This is the body of a sorting machine's electrical cabinet, 800 x 1,100 and 160 deep with its door; 12 a year.

Datum: middle of the back, y up, z toward the door; mm.

- Frame: M6 at x = ±360, y = -505 and 145. Total 50 kg, door 13.
- Door: 35 deep, on foam 8 wide squeezed to 3.5. Hinges at x = -400, y = ±400, M5 at ±14, z = 106.75.
- Mounting plate: standoffs 8.7 at x = ±320, y = -340 and 480.
- Back: cable entry 142 x 44 at (-294, -440), screws ±77; M5 earth studs at (274, -490), (-362, 90).
- Side x = 400: M20 glands at y = 325 and 290, z = 62; y = -350, z = 30.
- Floor, z = 60: socket 43 at x = -170, screws ±19 square; M16 at x = -95.
- Hinge side: filter fan at y = -250, exit filter at y = 250; openings 76, z = 60.75, screws ±36 diagonal.
- Oily dust. The press brake cannot fold inward lips on all four sides.

The gasket needs a flat rim all round, yet the brake can fold lips on only two opposite sides. So the long sides get folded lips of 20 mm, and the short sides end plain, ready for separate lip strips to be spot-welded in. Powder coating follows the welding.

The body is one pan of 1.52 mm DC01 steel, laser cut with its openings before folding. Its depth is 160 - 35 - 3.5 = 121.5 mm.

Left as folded, the pan would not keep out the oily dust: each of its four corners has a slit of 0.4 mm between the walls, a notch 3 mm square at the back and, in front, a gap of 1.5 mm between the lip's end and the short wall, which the foam does not cover. So all four are welded shut over their full depth, notches included, before powder coating, and ground flush at the back, which lies on the frame. Once the strips are in, the lips' ends are also welded to the short walls and to the strips, and ground flat for the gasket. The model shows the pan as folded, without its welds.

The worst pose is with the door open square, its middle about 530 mm from the frame. The upper pair of screws is then pulled with (370 x 80 + 130 x 530) / 650 = 150 N, which is little for sheet under M6 heads.

Holes for standoffs, studs and hinge nuts suit pressed-in fasteners, since 1.52 mm is too thin for good threads. The entry has 10 mm corner radii. Bought sockets and glands get 0.5 to 1 mm of room.

The model, in build123d:

```python
"""Cabinet."""

from build123d import *

bar = 60
back_z = 1210
top_z = 1890
eaves_z = top_z - bar
thin = 1.52
hinge_holes = (16.5, 14)
cabinet_top = 2250
cabinet_h = 1100
cabinet_d = 160
cabinet_w, cabinet_door_d = 800, 35
cabinet_lip = 20
gasket_gap = 3.5
cabinet_body_d, cabinet_z = cabinet_d - cabinet_door_d - gasket_gap, cabinet_top - cabinet_h / 2
cabinet_glands = [(2025 - cabinet_z, 62), (1990 - cabinet_z, 62)]
cabinet_bolts = [(x, z - cabinet_z) for x in (-360, 360) for z in (back_z - 15, eaves_z + 15)]
cabinet_entry, cabinet_entry_size = (-294, -440), (142, 44)
entry_screws = [(-77, 0), (77, 0)]
cabinet_hinges, fan_rows, fan_d, fan_holes = (-400, 400), (-250, 250), 76, 36
panel_y = 70
panel_holes = [(x, panel_y + y) for x in (-320, 320) for y in (-410, 410)]
cabinet_earth_at = (274, -490)
bond_at = (-362, 90)
sockets_x, sockets_out = (-170, -95), 60  # for the feeder's supply and its run signal, in the cabinet's floor
socket_body = 43
socket_holes_apart = 38
signal_d = 16
buttons_z = 1350
buttons_out = 30
X, Y, Z = Vector(1, 0, 0), Vector(0, 1, 0), Vector(0, 0, 1)
LOW = (Align.CENTER, Align.CENTER, Align.MIN)
CUT = Mode.SUBTRACT
clearance = {3: 3.4, 4: 4.5, 5: 5.5, 6: 6.6}


def facing(origin, out, across=None):
    """A place whose Z points out of a face."""
    return Plane(origin=origin, x_dir=across, z_dir=out).location


def corners(x, y):
    return [(x * i, y * k) for i in (-1, 1) for k in (-1, 1)]


buttons_gland = (buttons_z - cabinet_z, buttons_out)
feeder_socket_at, signal_socket_at = (facing((x, -cabinet_h / 2, sockets_out), -Y, X) for x in sockets_x)
socket_screws = corners(socket_holes_apart / 2, socket_holes_apart / 2)


def rod(at, d, length):
    return at * Solid.make_cylinder(d / 2, length)


def bores(places, d, depth):
    """Holes that go in against each place's Z."""
    return [rod(at * Pos(0, 0, -depth), d, depth) for at in places]


def on_top(points, z):
    return [Pos(x, y, z) for x, y in points]


def flange(at, length, height, t, wider=0):
    """A flange folded up square at an inner radius of t. at lies on the sheet's underside, in the flange's outer face, with X pointing out."""
    with BuildPart() as fold:
        with BuildSketch(Plane.XZ):
            with Locations((-2 * t, 2 * t)):
                Circle(2 * t)
                Circle(t, mode=CUT)
                Rectangle(2 * t, 2 * t, align=(Align.MIN, Align.MAX), mode=Mode.INTERSECT)
        extrude(amount=length / 2, both=True)
        with Locations((-t / 2, 0, 2 * t)):
            Box(t, length + 2 * wider, height - 2 * t, align=LOW)
    return at * fold.part


def pan(w, h, depth, t, lip):
    """A sheet with four sides that nearly close at the corners, the long ones with a lip turned inward."""
    with BuildPart() as tray:
        Box(w - 4 * t, h - 4 * t, t, align=LOW)
        for angle, reach, length in ((0, w, h), (90, h, w), (180, w, h), (270, h, w)):
            side = Rot(0, 0, angle) * Pos(reach / 2, 0)
            lipped = length > reach
            add(flange(side, length - 4 * t, depth - 2 * t * lipped, t, wider=t - 0.3))
            if lipped:
                add(flange(side * facing((0, 0, depth), -X, Z), length - 4 * t, lip, t))
    return tray.part


hinge_side = lambda y, z: facing((-cabinet_w / 2, y, z), -X)
with BuildPart() as cabinet:
    add(pan(cabinet_w, cabinet_h, cabinet_body_d, thin, cabinet_lip))  # drawn as folded; its corners are then welded shut
    with BuildSketch():
        with Locations(cabinet_entry):
            RectangleRounded(*cabinet_entry_size, 10)
    extrude(amount=thin, mode=CUT)
    add(bores(on_top(cabinet_bolts, thin), clearance[6], thin) + bores(on_top(panel_holes, thin), 8.7, thin) + bores(on_top([cabinet_earth_at, bond_at], thin), 5, thin), mode=CUT)
    add(bores(on_top([(cabinet_entry[0] + x, cabinet_entry[1] + y) for x, y in entry_screws], thin), 3.3, thin), mode=CUT)
    add(bores([facing((cabinet_w / 2, y, z), X) for y, z in cabinet_glands + [buttons_gland]], 20.5, thin), mode=CUT)
    add(bores([feeder_socket_at], socket_body + 1, thin) + bores([feeder_socket_at * Pos(x, y) for x, y in socket_screws], 3.3, thin), mode=CUT)
    add(bores([signal_socket_at], signal_d + 0.5, thin), mode=CUT)
    add(bores([hinge_side(y + s * hinge_holes[1], cabinet_body_d + gasket_gap / 2 - hinge_holes[0]) for y in cabinet_hinges for s in (-1, 1)], 6.4, thin), mode=CUT)
    add(bores([hinge_side(y, cabinet_body_d / 2) for y in fan_rows], fan_d, thin), mode=CUT)
    add(bores([hinge_side(y + s * fan_holes, cabinet_body_d / 2 + s * fan_holes) for y in fan_rows for s in (-1, 1)], clearance[4], thin), mode=CUT)

result = cabinet.part
```
